Design the carrier for the sensors at the front of a crop-spraying drone, 5,000 a year. The datum is the aircraft's centre at arm height. Behind it stands the frame's front wall, 108 mm ahead and leaning 1°, with M6 clearance holes at 100 mm to each side, 8 up, and 82 mm to each side, 20 down, and a 25 mm lead hole in the middle. A 0.48 kg radar, its centre 366 mm ahead, bolts on at 313 mm ahead by four M4 threads (±16 across; 18 up and 14 down). A ground radar with camera, 0.24 kg, hangs from a level face 32 mm down by two M4 threads, ±14 across and 296 ahead. The radars' leads come in on the centre line, one through the front face, 2 up, and one through the level face, 283 ahead. The flight controller, 0.38 kg, 76 mm wide and 116 long, has holes at ±30 and ±52 mm about a point 208 ahead. A cover rests on four points ±34 across: 52 up at 282 ahead, and 92 up at 135 ahead, screwed from below. Landings reach 2 g.

Three devices and a cover share one carrier, so I make it an open tray with a flange at its back. Glass-filled nylon is stiff enough: even with its own weight and the cover's, the moment at the frame wall is only about 5.2 N m at 2 g.

The side walls are 3.5 mm and the floor 3 mm. The flange is 4.4 mm thick and spreads wider than the tray to reach the outer bolts; where it closes the tray's back, it thins from 4.7 mm at the floor to 2.2 mm at the rim. Walls have 1° of draft and the tray opens upward, so the core lifts straight out. Long panels sunk 1.2 mm into each side need a slide on that side.

Four hollow towers carry the cover. Their 13 mm wells let a driver in from below and leave a 3 mm seat under each screw. The controller sits between the front and rear towers on four bosses 14 mm above the floor's underside. Holes in the end walls lie across the mould's opening, so they are drilled in a jig.

CAD program (CadQuery, mm):

```python
"""Nose frame."""

import math
import cadquery as cq

ARM_ANGLE = 49.5  # from the x axis
DRAFT = 1
ROOT_S = 106
SOCKET_HALF = 43
RIM_Z = 30
NOSE_BOLTS = [(-100, 8), (100, 8), (-82, -20), (82, -20)]
NOSE_HALF, NOSE_FRONT, NOSE_FLOOR, NOSE_WALL = 56, -314, -32, 3.5
NOSE_TOWERS = [(-282, 52), (-135, 92)]  # y, top; a pair at each
RADAR_SCREWS = [(x, z) for x in (-16, 16) for z in (-14, 18)]
CONTROLLER_Y, CONTROLLER_SCREWS = -208, [(x, y) for x in (-30, 30) for y in (-52, 52)]
TERRAIN_SCREWS, TERRAIN_LEAD_Y = [(-14, -296), (14, -296)], -283


def tan(degrees):
    return math.tan(math.radians(degrees))


FRAME_END = ROOT_S * math.sin(math.radians(ARM_ANGLE)) + SOCKET_HALF * math.cos(math.radians(ARM_ANGLE))
NOSE_RIM = [(-330, 36), (-300, 40), (-225, 60), (-80, 60)]
FLANGE_T, FLANGE_TOP = 4.4, [(113, 21), (66, 25), (53.4, 61)]

# the drafted walls that carry the flange and the radar; z points forward, out of the wall
FLANGE = cq.Plane(origin=(0, -FRAME_END + RIM_Z * tan(DRAFT), 0), xDir=(1, 0, 0), normal=(0, -1, -tan(DRAFT)))
FRONT = cq.Plane(origin=(0, NOSE_FRONT + 70 * tan(DRAFT), 0), xDir=(1, 0, 0), normal=(0, -1, -tan(DRAFT)))


def level(z):
    return cq.Workplane("XY", origin=(0, 0, z))


# the nose in plan, at z = 70
front_x, rear_x, rear_y = NOSE_HALF - 4, NOSE_HALF - 3, -FRAME_END + 20
plan = cq.Wire.makePolygon(
    [
        cq.Vector(front_x, NOSE_FRONT, 70),
        cq.Vector(rear_x, rear_y, 70),
        cq.Vector(-rear_x, rear_y, 70),
        cq.Vector(-front_x, NOSE_FRONT, 70),
    ],
    close=True,
)
plan = plan.fillet2D(8, [v for v in plan.Vertices() if v.Y < NOSE_FRONT + 1])

nose = level(70).newObject([plan]).toPending().extrude(NOSE_FLOOR - 70, taper=DRAFT)

flange_side = [(92, NOSE_FLOOR + 0.2), *FLANGE_TOP]
flange = (
    cq.Workplane(FLANGE)
    .polyline([*flange_side, *[(-x, z) for x, z in flange_side[::-1]]])
    .close()
    .extrude(FLANGE_T)
)

# the room inside, which stops short of the rear wall
rear_wall = level(NOSE_FLOOR).center(0, -FRAME_END + 16.3).rect(200, 40).extrude(75 - NOSE_FLOOR, taper=0.6)
nose_room = (
    level(70)
    .newObject([plan])
    .toPending()
    .offset2D(-NOSE_WALL)
    .extrude(NOSE_FLOOR + 3 - 70, taper=DRAFT)
    .cut(rear_wall)
)

# all that lies behind the flange, or above the rim
behind = cq.Workplane(FLANGE).rect(400, 200).extrude(-60)
above = cq.Workplane("YZ").polyline([*NOSE_RIM, (-80, 150), (-330, 150)]).close().extrude(200, both=True)

nose = nose.union(flange).cut(nose_room).cut(behind).cut(above)

# through the wells the driver reaches the nose cover's screws from below
for y, top in NOSE_TOWERS:
    at = [(-34, y), (34, y)]
    towers = level(NOSE_FLOOR + 1).pushPoints(at).circle(9).extrude(top - NOSE_FLOOR - 1, taper=0.6)
    tower_wells = level(NOSE_FLOOR - 1).pushPoints(at).circle(6.5).extrude(top - 3 - NOSE_FLOOR + 1, taper=0.6)
    tower_screws = level(0).pushPoints(at).circle(4.5 / 2).extrude(100)
    nose = nose.union(towers).cut(tower_wells).cut(tower_screws)

# controller bosses and their pilots
controller = [(x, CONTROLLER_Y + y) for x, y in CONTROLLER_SCREWS]
nose = nose.union(level(NOSE_FLOOR + 1).pushPoints(controller).circle(4).extrude(13, taper=DRAFT))
nose = nose.cut(level(NOSE_FLOOR + 15).pushPoints(controller).circle(1.5).extrude(-12, taper=0.6))

# terrain sensor's screws and lead, through the floor
nose = nose.cut(level(NOSE_FLOOR - 1).pushPoints(TERRAIN_SCREWS).circle(4.5 / 2).extrude(5))
nose = nose.cut(level(NOSE_FLOOR - 1).center(0, TERRAIN_LEAD_Y).circle(6).extrude(5))

# long sunken panels in the side walls
side_wall = cq.Plane(
    origin=(NOSE_HALF - 3.5 - 70 * tan(DRAFT), -208, 0), xDir=(0, 1, 0), normal=(1, 0, -tan(DRAFT))
)
panel_plan = cq.Sketch().push([(0, z) for z in (-17, 4, 25)]).rect(164, 17).reset().vertices().fillet(3)
nose_panels = cq.Workplane(side_wall).workplane(offset=2).placeSketch(panel_plan).extrude(-3.2, taper=15)
nose = nose.cut(nose_panels).cut(nose_panels.mirror("YZ"))

# holes in the flange and the front wall
nose = (
    nose.cut(cq.Workplane(FLANGE).pushPoints(NOSE_BOLTS).circle(6.6 / 2).extrude(7, both=True))
    .cut(cq.Workplane(FLANGE).circle(25 / 2).extrude(7, both=True))
    .cut(cq.Workplane(FRONT).pushPoints(RADAR_SCREWS).circle(4.5 / 2).extrude(6, both=True))
    .cut(cq.Workplane(FRONT).center(0, 2).circle(13 / 2).extrude(6, both=True))
)

result = nose
```
